To clamp a blank on a router table, the operator turns a 10 mm hexagon key clockwise with about 20 N m, and a nut 60 mm long must move away from him and press with some 5 kN. With the table's front face as datum, the nut's middle travels from 160 to 315 mm behind it; the screw passes 25 mm holes in a beam from 0 to 120 mm and runs in a taper roller bearing, 20 mm bore, that lies 0.5 to 15.5 mm ahead of the face in a block 30 mm thick. The screw must stay in the block when the vice is opened, and it works in wood dust; 20 are needed a year.

Turned clockwise, an ordinary thread would pull the nut toward the operator, so this one is left-handed: M20, 215 mm long, starting just behind the beam. A relief groove 6 mm wide gives the threading tool its run-out.

The screw is turned from C45, 380 mm long, with a tailstock for its length. When the nut pushes, a collar carries the reaction into the bearing. It is 24 mm across, because it sits in the beam's 25 mm hole; 5 kN on its ring of 138 mm² is 36 MPa. In the relief groove, 16.5 mm across, the same force gives 23 MPa. The key can do more than that: with the thread oiled, at a friction of 0.15, and hardly any friction in the bearing, 20 N m pushes about 10 kN. The collar's ring then bears 72 MPa. In the groove, 47 MPa of pressure and 23 MPa of shear from the key's torque come to 61 MPa together; C45 yields above 300 MPa, so both hold.

A circlip groove just ahead of the block keeps the screw from sliding back when the vice opens. The end stands 8 mm out of the block, with a broached hexagon 12 mm deep for the key. Oil is enough against rust and keeps the thread running.

The model, in CadQuery:

```python
"""Vice screw."""

import math
import cadquery as cq

BEARING_20 = (20, 27, 42, 15)
CIRCLIP_20 = (19, 2.6, 4)
CIRCLIP_GROOVE = 1.3
CENTRE_T = 30
VICE_D = 20
VICE_COLLAR = 24
VICE_COLLAR_L = 6
VICE_NOSE = 8
VICE_L = 380
VICE_THREAD_L = 215
VICE_KEY = 10
VICE_RUNOUT, VICE_RUNOUT_D = 6, 16.5  # the thread is left-handed, so that the vice closes clockwise


def turned(profile):
    """A profile of (diameter, z) revolved about z."""
    return cq.Workplane("XZ").polyline([(d / 2, z) for d, z in profile]).close().revolve(360, (0, 0), (0, 1))


CENTRE_SEAT = BEARING_20[3] + 0.5
VICE_Z0, VICE_CLIP_Z = -CENTRE_T - VICE_NOSE, -CENTRE_T - 0.2  # along the screw, from the table's front
VICE_Z1, VICE_SHOULDER = VICE_Z0 + VICE_L, BEARING_20[3] - CENTRE_SEAT
VICE_SOCKET_D, VICE_SOCKET_DEPTH = VICE_KEY + 0.2, 16

groove, collar_end, thread_end = VICE_CLIP_Z - CIRCLIP_GROOVE, VICE_SHOULDER + VICE_COLLAR_L, VICE_Z1 - VICE_THREAD_L
screw = turned([
    (0, VICE_Z0), (VICE_D - 2, VICE_Z0), (VICE_D, VICE_Z0 + 1),
    (VICE_D, groove), (CIRCLIP_20[0], groove), (CIRCLIP_20[0], VICE_CLIP_Z), (VICE_D, VICE_CLIP_Z),
    (VICE_D, VICE_SHOULDER), (VICE_COLLAR, VICE_SHOULDER), (VICE_COLLAR, collar_end), (VICE_D, collar_end),
    (VICE_D, thread_end - VICE_RUNOUT), (VICE_RUNOUT_D, thread_end - VICE_RUNOUT),
    (VICE_RUNOUT_D, thread_end), (VICE_D, thread_end),
    (VICE_D, VICE_Z1 - 2), (VICE_D - 4, VICE_Z1), (0, VICE_Z1),
])

socket = cq.Workplane("XY", origin=(0, 0, VICE_Z0))
screw = screw.cut(socket.circle(VICE_SOCKET_D / 2).extrude(VICE_SOCKET_DEPTH))
screw = screw.cut(socket.polygon(6, VICE_KEY / math.cos(math.radians(30))).extrude(VICE_SOCKET_DEPTH - 4))

result = screw
```
